A transformer in a forklift's motor controller stores energy from the motor current and hands it to capacitors. This part leads the magnetic flux through the coil and round it; a separate straight yoke closes the path.

Datum: the coil's axis, at this part's lower edge.
- Coil: opening 36.6 x 24.6 mm, 53.5 mm high; it reaches 34.3 mm from the axis on both sides
- Closing yoke: 108 x 18 x 24 mm, its underside 72 mm up
- Two steel frames clamp both front and back, with M5 screws at ±45 mm, 9 mm up
- Primary: 5 turns, 450 A at most; about 9 µH before fringing, without saturating
- Pulses up to 300 Hz
- Air at 50 °C, no airflow
- Room: 115 mm wide, 26 mm deep
- 1,500 a year

To store energy the core needs an air gap. Without one, 5 x 450 = 2,250 ampere-turns would saturate the iron. I put the whole gap in the middle: the tongue is 3 mm shorter than the outer legs. The legs then butt against the yoke, and the gap is set by the die, with no shim to slip.

The tongue is 36 mm wide in a 24 mm stack, or 864 mm². That gives 4π x 10⁻⁷ x 25 x 0.000864 / 0.003 = 9 µH, or about 11 with fringing. At 450 A the primary alone then puts 11 µH x 450 A / (5 x 0.000864 m²) = 1.15 T in the iron.

Each outer leg is 18 mm wide, as it carries half the flux. The windows are 18 x 54 mm and leave 1.7 mm beside the coil. Two 5.5 mm holes in the lower corners take the clamping screws.

The stack is made of 0.35 mm laminations, because solid steel would heat up from eddy currents at 300 Hz. Some 68 go into each core, about 100,000 a year, which justifies a stamping die. The stack is varnished.

CAD program (CadQuery, mm):

```python
"""Core E.

The origin is on the front face, 45 mm above the lower edge and 12 mm in front of the coil's axis. Y points up; the stack runs to -Z.
"""

import cadquery as cq

CLEAR = {4: 4.5, 5: 5.5, 6: 6.6, 8: 9, 10: 11}
CORE = 108
STACK = 24
YOKE, TONGUE, WINDOW_H = CORE / 6, CORE / 3, CORE / 2
AIR_GAP = 3
CORE_H = WINDOW_H + 2 * YOKE
CORE_BOLTS = [(sx * (CORE - YOKE) / 2, sy * (CORE_H - YOKE) / 2) for sx in (-1, 1) for sy in (-1, 1)]

core = (
    cq.Workplane("XY")
    .moveTo(0, -YOKE / 2)
    .rect(CORE, CORE_H - YOKE)
    .extrude(-STACK)
    .rarray(TONGUE + YOKE, 1, 2, 1)
    .rect(YOKE, WINDOW_H)
    .cutBlind(-STACK)
    .moveTo(0, WINDOW_H / 2)
    .rect(TONGUE + YOKE, 2 * AIR_GAP)
    .cutBlind(-STACK)
    .pushPoints(CORE_BOLTS)
    .circle(CLEAR[5] / 2)
    .cutBlind(-STACK)
)

result = core
```
